A robot arm that carries 7 kg, 45 kg in all, stands on a table or hangs from a ceiling frame, and this piece joins its foot to either and brings the arm back to the same place after service. Measured from the centre of the foot, which is 192 mm square with 13 mm corners, its M8 bolts lie at (±83, ±83) mm and reach 13 mm below it; two 6 mm pins, 16 mm long, belong at (86, 45) and (-86, -45) and must stand 7 mm out; the table has M8 threads at (±101, ±101), for screws with heads 13 mm wide and 8 mm high. In normal running the joint passes an estimated 800 N m of tilting and 304 N m of twist in a dry workshop, may take up 270 mm of the table's width, and is needed 400 times a year.

The arm tilts hardest on one corner bolt: across the 235 mm diagonal of the foot's pattern, 800 N m pulls it with 3.4 kN. Steel S235 takes that easily in 13 mm of M8 thread, so the foot's bolts need no nuts and the arm comes off from above.

The plate is 20 mm thick. The table screws sink into counterbores 9 mm deep, which hide the 8 mm heads and leave 11 mm under them. The pins are pressed 9 mm into blind reamed holes.

At 226 mm square, 5 mm of metal remains outside each 14 mm counterbore. The counterbores also clear the foot's rounded corners by more than 5 mm, so the plate can stay on the table when the arm is lifted off.

The outline is laser cut from 25 mm plate, and both faces are milled flat to 20 mm, since the foot could rock on a face left as rolled. The pin holes, counterbores, threads and top edge are then machined. Nickel plating keeps rust away.

The part in build123d (millimetres):

```python
"""Stand plate."""

import math
from typing import NamedTuple
from build123d import *

X, Y, Z = Vector(1, 0, 0), Vector(0, 1, 0), Vector(0, 0, 1)
J2_Y, J2_Z = -30, 380
UPPER_ARM = 440
J4_RISE = 35
FOREARM = 430
J2_AT, J3_AT, J4_AT, J5_AT = (J2_Y, J2_Z), (0, UPPER_ARM), (0, J4_RISE), (-FOREARM, 0)
POSE = {"J1": 0, "J2": -39.5, "J3": 24.2, "J4": 0, "J5": 30, "J6": 0}
LEAD = 0.5  # lead-in of every seat and spigot
EDGE_BREAK = 0.3  # of the cut edges that a hand meets; on the castings it is cut but not drawn
PIN_PRESS = 0.02  # a pressed pin's hole is reamed so much under size
PITCH = {3: 0.5, 4: 0.7, 5: 0.8, 6: 1, 8: 1.25, 10: 1}
CLEARANCE = {3: 3.4, 4: 4.5, 5: 5.5, 6: 6.6, 8: 9}
COUNTERBORE = {3: 6.2, 4: 8, 5: 9.5, 6: 11, 8: 14}


def sign(way):
    return way.X + way.Y + way.Z


def across(way, level):
    """The plane square to way at that coordinate. Its sketch axes are the other two axes, in their order."""
    if way.X:
        return Plane((level, 0, 0), x_dir=Y, z_dir=X)
    if way.Y:
        return Plane((0, level, 0), x_dir=X, z_dir=-Y)
    return Plane.XY.offset(level)


def spot(way, level, at=(0, 0)):
    return across(way, level).from_local_coords(at)


def seat(way, level, at=(0, 0), turn=0):
    """A place on that plane whose z points along way."""
    return Location(Plane(spot(way, level, at), x_dir=across(way, level).x_dir, z_dir=way)) * Rot(0, 0, turn)


def polar(radius, angle, centre=(0, 0)):
    return centre[0] + radius * math.cos(math.radians(angle)), centre[1] + radius * math.sin(math.radians(angle))


def grid(us, vs):
    return [(u, v) for u in us for v in vs]


def both(value, centre=0):
    return centre - value, centre + value


def outline(points, radius=0):
    face = Face(Wire.make_polygon(points))
    turns = [(Vector(b) - Vector(a)).get_angle(Vector(c) - Vector(b)) for a, b, c in zip(points[-1:] + points, points, points[1:] + points)]
    corners = [face.vertices().sort_by_distance(point)[0] for point, turn in zip(points, turns) if turn > 10]
    return face.fillet_2d(radius, corners) if radius else face


def oblong(u0, u1, v0, v1, radius=0):
    return outline([(u0, v0), (u1, v0), (u1, v1), (u0, v1)], radius)


def slot(width, travel, at=(0, 0), turn=0):
    r, half = width / 2, travel / 2
    edges = [Edge.make_line((-half, -r), (half, -r)), Edge.make_three_point_arc((half, -r), (half + r, 0), (half, r)),
             Edge.make_line((half, r), (-half, r)), Edge.make_three_point_arc((-half, r), (-half - r, 0), (-half, -r))]
    return Pos(at) * Rot(0, 0, turn) * Face(Wire(edges))


def wrapped(circles):
    """The outline of a band that is drawn tight round circles, each a diameter and a centre."""
    def leaves(one, other):
        apart = Vector(other[1]) - Vector(one[1])
        return math.degrees(math.atan2(apart.Y, apart.X) - math.acos((one[0] - other[0]) / 2 / apart.length))
    first = max(circles, key=lambda circle: circle[1][0] + circle[0] / 2)
    touched, angles = [first], [0]
    while len(touched) == 1 or touched[-1] != first:
        turn, after = min(((leaves(touched[-1], other) - angles[-1]) % 360, other) for other in circles if other != touched[-1])
        touched, angles = [*touched, after], [*angles, angles[-1] + turn]
    arcs = [Edge.make_three_point_arc(*(polar(d / 2, angle, at) for angle in (start, (start + end) / 2, end)))
            for (d, at), start, end in zip(touched[1:], angles[1:], [*angles[2:], angles[1] + 360])]
    return Face(Wire([edge for arc, after in zip(arcs, arcs[1:] + arcs[:1]) for edge in (arc, Edge.make_line(arc @ 1, after @ 0))]))


def prism(way, shape, a, b):
    return Solid.extrude(across(way, a).location * shape, way * sign(way) * (b - a))


def spun(section):
    """A section of (radius, z) points, or such a face, turned about z."""
    face = section if isinstance(section, Face) else outline(section)
    return Solid.revolve(Plane.XZ.location * face, 360, Axis.Z)


class Flat(NamedTuple):
    """A milled face or pocket."""
    name: str
    way: Vector
    level: float
    shape: Face = oblong(-700, 700, -700, 700)
    height: float = 400

    def solids(self):
        return [prism(self.way, self.shape, self.level, self.level + sign(self.way) * self.height)]


class Bore(NamedTuple):
    """A round recess. A fit is H7 and has a lead-in at its mouth."""
    name: str
    way: Vector
    mouth: float
    level: float
    d: float
    at: tuple = (0, 0)
    fit: bool = False

    def solids(self):
        r, depth = self.d / 2, abs(self.mouth - self.level)
        side = [(r, depth - LEAD), (r + LEAD, depth)] if self.fit else [(r, depth)]
        return [seat(self.way, self.level, self.at) * spun([(0, 0), (r, 0), *side, (0, depth)])]


class Holes(NamedTuple):
    """Like holes; kind is drill, counterbore, countersink, tap or ream."""
    name: str
    way: Vector
    mouth: float
    level: float
    d: float
    at: list
    kind: str = "drill"
    through: bool = False

    def solids(self):
        if self.kind == "countersink":
            return [seat(self.way, self.level, at) * spun([(0, 0), (self.d / 2, self.d / 2), (0, self.d / 2)]) for at in self.at]
        return [Bore(self.name, self.way, self.mouth, self.level, self.d, at, self.kind == "ream").solids()[0] for at in self.at]

    def broken(self):
        """The countersinks that break their mouths."""
        d = self.d + 2 * EDGE_BREAK
        return Holes(self.name, self.way, self.mouth, self.mouth - sign(self.way) * d / 2, d, self.at, "countersink")

    def threads(self):
        return [{"male": False, "d": self.d, "pitch": PITCH[self.d], "from": list(spot(self.way, self.mouth, at)), "to": list(spot(self.way, self.level, at))}
                for at in self.at]


class Screws(NamedTuple):
    """Like screws on one body: the heads face way and bear at seat, the thread begins at joint."""
    name: str
    body: str
    size: int
    length: float
    way: Vector
    seat: float
    joint: float
    at: list
    standard: str = "ISO4762"
    tilt: float = 0  # their sizes hold for the body turned by so much about z

    def frame(self):
        return FRAME[self.body] * Rot(0, 0, -self.tilt)

    def places(self):
        return [self.frame() * seat(self.way, self.seat, at) for at in self.at]

    def clear(self, way=None):
        """The clearance holes, drilled from the heads' side unless another way is given."""
        way = way or self.way
        mouth, level = (self.seat, self.joint) if way == self.way else (self.joint, self.seat)
        return Holes(self.name + " holes", way, mouth, level - sign(way) * 0.5, CLEARANCE[self.size], self.at)

    def sunk(self, depth):
        return Holes(self.name + " counterbores", self.way, self.seat + sign(self.way) * depth, self.seat, COUNTERBORE[self.size], self.at, "counterbore")

    def tapped(self):
        floor = self.seat - sign(self.way) * (self.length + 3 * PITCH[self.size] + 0.5)
        return Holes(self.name + " threads", self.way, self.joint, floor, self.size, self.at, "tap")

    def tapped_through(self, far, way=None):
        way = way or self.way
        mouth, level = (self.joint, far) if way == self.way else (far, self.joint)
        return Holes(self.name + " threads", way, mouth, level - sign(way) * 0.5, self.size, self.at, "tap", True)

    def far_side(self, name):
        """The same set, turned half round about y."""
        return self._replace(name=name, way=-self.way, seat=-self.seat, joint=-self.joint, at=[(y, -z) for y, z in self.at])


class Pins(NamedTuple):
    """Like pins to ISO 2338, pressed depth deep into the face at joint and standing out along way."""
    name: str
    body: str
    d: int
    length: float
    way: Vector
    joint: float
    depth: float
    at: list

    def frame(self):
        return FRAME[self.body]

    def places(self):
        return [self.frame() * seat(self.way, self.joint - sign(self.way) * self.depth, at) for at in self.at]

    def pressed(self, far=None):
        """Blind, or through to the far face."""
        level = self.joint - sign(self.way) * (self.depth + 1.5) if far is None else far - sign(self.way) * 0.5
        return Holes(self.name + " holes", self.way, self.joint, level, self.d - PIN_PRESS, self.at, "ream", far is not None)

    def mating(self):
        """In the other piece the first pin finds a reamed hole, and the second a short slot that points at the first."""
        floor, (first, second) = self.joint + sign(self.way) * (self.length - self.depth + 2), self.at
        toward = math.degrees(math.atan2(first[1] - second[1], first[0] - second[0]))
        return [Holes(self.name + " hole", -self.way, self.joint, floor, self.d, [first], "ream"),
                Flat(self.name + " slot", -self.way, floor, slot(self.d, 1.5, second, toward), self.length)]


def machined(blank, cuts, room=None):
    """A blank, less its cored room and its machined features."""
    with BuildPart() as piece:
        add(blank)
        if room:
            add(room, mode=Mode.SUBTRACT)
        add([solid for cut in cuts for solid in cut.solids()], mode=Mode.SUBTRACT)
    return piece.part


class Drive(NamedTuple):
    """A timing belt stage: the motor's pulley at the origin, the driven one on +x, the belt's middle at z = 0."""
    pitch: int
    teeth: int
    width: float
    driver: int
    driven: int

    def radius(self, teeth):
        return teeth * self.pitch / (2 * math.pi)

    def outside(self, teeth):
        return self.radius(teeth) - PITCH_LINE[self.pitch]

    def lean(self, centres):
        return math.asin((self.radius(self.driver) - self.radius(self.driven)) / centres)

    def centres(self):
        centres = self.teeth * self.pitch / 3
        for _ in range(20):
            a = self.lean(centres)
            wrapped = self.radius(self.driver) * (math.pi + 2 * a) + self.radius(self.driven) * (math.pi - 2 * a)
            centres = (self.teeth * self.pitch - wrapped) / (2 * math.cos(a))
        return centres

    def path(self):
        """For a length along the pitch line and a height over it, the point of the loop."""
        r1, r2, centres = self.radius(self.driver), self.radius(self.driven), self.centres()
        a = self.lean(centres)
        run, wrap = centres * math.cos(a), r2 * (math.pi - 2 * a)

        def point(s, h):
            if s < run:
                return (r1 + h) * math.sin(a) + s * math.cos(a), (r1 + h) * math.cos(a) - s * math.sin(a)
            if s < run + wrap:
                return polar(r2 + h, math.degrees(math.pi / 2 - a - (s - run) / r2), (centres, 0))
            if s < 2 * run + wrap:
                s -= run + wrap
                return centres + (r2 + h) * math.sin(a) - s * math.cos(a), -(r2 + h) * math.cos(a) - s * math.sin(a)
            return polar(r1 + h, math.degrees(a - math.pi / 2 - (s - 2 * run - wrap) / r1))
        return point

    def motor_pulley(self):
        """The pulleys' places, turned so that the belt's teeth lie in their grooves."""
        return Rot(0, 0, 90 - math.degrees(self.lean(self.centres())) + 180 / self.driver)

    def driven_pulley(self):
        a = self.lean(self.centres())
        turn = math.pi / 2 - a + (self.centres() * math.cos(a) - self.pitch / 2) / self.radius(self.driven)
        return Pos(self.centres(), 0, 0) * Rot(0, 0, math.degrees(turn) % (360 / self.driven))

    def groove(self, teeth):
        """One flank of the groove that lies on +x: where the tip's arc begins, its centre, the ends of the straight, and the centre of the root."""
        (depth, root, tip, flare), outside = GROOVE[self.pitch], self.outside(teeth)
        centre, along, aside = Vector(outside - depth + root, 0), Vector(polar(1, flare)), Vector(polar(1, flare + 90))
        start = centre + aside * (root + tip)
        length = math.sqrt((outside - tip) ** 2 - start.dot(aside) ** 2) - start.dot(along)
        corner = start + along * length
        return corner * (outside / (outside - tip)), corner, corner - aside * tip, centre + aside * root, centre

    def grooves(self, teeth, z0, z1):
        (land, _, top, foot, centre), (_, root, tip, _) = self.groove(teeth), GROOVE[self.pitch]
        with BuildPart() as grooves:
            with BuildSketch(Plane.XY.offset(z0), mode=Mode.PRIVATE) as groove:
                with BuildLine():
                    Polyline((1.05 * land.X, 0), 1.05 * land, land)
                    RadiusArc(land, top, tip)
                    Line(top, foot)
                    RadiusArc(foot, centre - X * root, -root)
                    mirror(about=Plane.XZ)
                make_face()
            with PolarLocations(0, teeth):
                add(Solid.extrude(groove.sketch.face(), Z * (z1 - z0)))
        return grooves.part

    def bought(self):
        return f"timing belt {PROFILE[self.pitch]}, {self.width} wide, endless, {self.teeth * self.pitch} long, {self.teeth} teeth"


PROFILE = {3: "3GT", 5: "HTD 5M"}
PITCH_LINE = {3: 0.38, 5: 0.57}
GROOVE = {3: (1.14, 0.85, 0.25, 3), 5: (2.16, 1.56, 0.48, 7)}  # of the 3GT and the HTD 5M pulley: depth, radii of root and tip, flare of each flank
J1_DRIVE, J4_DRIVE, J5_DRIVE, J6_DRIVE = Drive(5, 72, 12, 40, 40), Drive(5, 40, 9, 20, 26), Drive(3, 112, 6, 20, 26), Drive(3, 117, 6, 30, 26)
MITRE_TEETH = 30
STAND, STAND_T, STAND_CORNER, STAND_HOLE = 226, 20, 5, 101
FOOT_SEAT = 10
FOOT_WASHER = (8.4, 20, 2)
J1_SEAT = 210
J1_MOTOR_Z, J1_BELT_Z, J1_MOTOR_AT = 135, 161.25, (0, J1_DRIVE.centres())
FOOT_BOLTS = Screws("Foot bolt", "base", 8, 25, Z, FOOT_SEAT + FOOT_WASHER[2], 0, grid(both(83), both(83)))
FOOT_PINS = Pins("Foot pin", "base", 6, 16, Z, 0, 9, [(86, 45), (-86, -45)])


def stand_cuts():
    corners = grid(both(STAND_HOLE), both(STAND_HOLE))
    counterbores = Holes("Table bolt counterbores", Z, 0, -9, COUNTERBORE[8], corners, "counterbore")
    return [FOOT_BOLTS.tapped_through(-STAND_T), FOOT_PINS.pressed(), counterbores, counterbores.broken(),
            Holes("Table bolt holes", Z, -9, -STAND_T - 0.5, CLEARANCE[8], corners)]


def stand_outline():
    with BuildSketch() as sketch:
        Rectangle(STAND, STAND)
        chamfer(sketch.vertices(), STAND_CORNER)
    return sketch.face()


J2_MOTOR_X = 40
J3_MOTOR_X = 30
J2_MOTOR_TURN, J3_MOTOR_TURN = 60, 120  # their sockets lie beside the harness
J4_SEAT = -133
J4_MOTOR_Y, J4_BELT_Y, J4_MOTOR_X = -77, -94.75, -23.5
J4_MOTOR_AT = (J4_MOTOR_X, J4_RISE + math.sqrt(J4_DRIVE.centres() ** 2 - J4_MOTOR_X ** 2))
NOSE_FACE = -53
J5_SEAT = 39
WRIST_MOTOR_X, WRIST_MOTOR_Z, J5_BELT_X, J6_BELT_X = 40, 23.5, 51.5, 49
J5_MOTOR_AT, J6_MOTOR_AT = ((math.sqrt(drive.centres() ** 2 - WRIST_MOTOR_Z ** 2) - FOREARM, WRIST_MOTOR_Z) for drive in (J5_DRIVE, J6_DRIVE))  # each on its own side
BASE = Pos(0, 0, STAND_T)
ARM = BASE * Pos(0, *J2_AT) * Rot(POSE["J2"], 0, 0)
ELBOW = ARM * Pos(0, *J3_AT) * Rot(POSE["J3"], 0, 0)
FORE = ELBOW * Pos(0, 0, J4_RISE)
WRIST = FORE * Pos(0, *J5_AT) * Rot(POSE["J5"], 0, 0)
OVER = Rot(0, 180, 0)  # from the near side of the forearm to the far side


def belt_place(way, level, motor, driven):
    return Location(Plane(spot(way, level, motor), x_dir=spot(way, level, driven) - spot(way, level, motor), z_dir=way))


J1_BELT = BASE * belt_place(Z, J1_BELT_Z, J1_MOTOR_AT, (0, 0))
J4_BELT = ELBOW * belt_place(-Y, J4_BELT_Y, J4_MOTOR_AT, J4_AT)
J6_BELT = FORE * belt_place(X, J6_BELT_X, J6_MOTOR_AT, J5_AT)
J5_BELT = FORE * OVER * belt_place(X, J5_BELT_X, J5_MOTOR_AT, J5_AT)
MOTOR_PULLEY = {"J1": J1_BELT * J1_DRIVE.motor_pulley(), "J4": J4_BELT * J4_DRIVE.motor_pulley(),
                "J5": J5_BELT * J5_DRIVE.motor_pulley(), "J6": J6_BELT * J6_DRIVE.motor_pulley()}
J5_PULLEY, J6_PULLEY = J5_BELT * J5_DRIVE.driven_pulley(), J6_BELT * J6_DRIVE.driven_pulley()
STATOR = {"J1": BASE * seat(Z, J1_MOTOR_Z, J1_MOTOR_AT, 180), "J2": ARM * seat(X, J2_MOTOR_X, turn=J2_MOTOR_TURN), "J3": ELBOW * seat(X, J3_MOTOR_X, turn=J3_MOTOR_TURN),
          "J4": ELBOW * seat(-Y, J4_MOTOR_Y, J4_MOTOR_AT, -90), "J5": FORE * OVER * seat(X, WRIST_MOTOR_X, J5_MOTOR_AT, -90),
          "J6": FORE * seat(X, WRIST_MOTOR_X, J6_MOTOR_AT, -90)}
PINION = J6_PULLEY * Pos(0, 0, -J6_BELT_X)
PINION_TURN = Plane(WRIST * seat(X, 0, turn=180)).x_dir.get_signed_angle(Plane(PINION).x_dir, X)
J6_GEAR = WRIST * seat(-Y, 0, turn=180 / MITRE_TEETH - PINION_TURN)
FRAME = {
    "base": BASE, "shoulder": BASE, "upper arm": ARM, "elbow": ELBOW, "forearm": FORE, "wrist": WRIST, "flange": WRIST,
    "J1 rotor": MOTOR_PULLEY["J1"] * Pos(0, 0, J1_MOTOR_Z - J1_BELT_Z), "J2 rotor": STATOR["J2"], "J3 rotor": STATOR["J3"],
    "J4 rotor": MOTOR_PULLEY["J4"] * Pos(0, 0, J4_BELT_Y - J4_MOTOR_Y),
    "J5 rotor": MOTOR_PULLEY["J5"] * Pos(0, 0, WRIST_MOTOR_X - J5_BELT_X), "J6 rotor": MOTOR_PULLEY["J6"] * Pos(0, 0, WRIST_MOTOR_X - J6_BELT_X),
    "J1 input": J1_BELT * J1_DRIVE.driven_pulley() * Pos(0, 0, J1_SEAT - J1_BELT_Z),
    "J4 input": J4_BELT * J4_DRIVE.driven_pulley() * Pos(0, 0, J4_BELT_Y - J4_SEAT),
    "J5 input": J5_PULLEY * Rot(180, 0, 0) * Pos(0, 0, J5_BELT_X - J5_SEAT),
    "J6 pinion": PINION, "J6 input": J6_GEAR * Pos(0, 0, -NOSE_FACE)}


def corner(body, x, y, z):
    return body, (FRAME[body] * Pos(x, y, z)).position


with BuildPart() as plate:
    extrude(stand_outline(), amount=-STAND_T)
    chamfer(plate.edges().group_by(Axis.Z)[-1], LEAD)

result = machined(plate.part, stand_cuts())
```
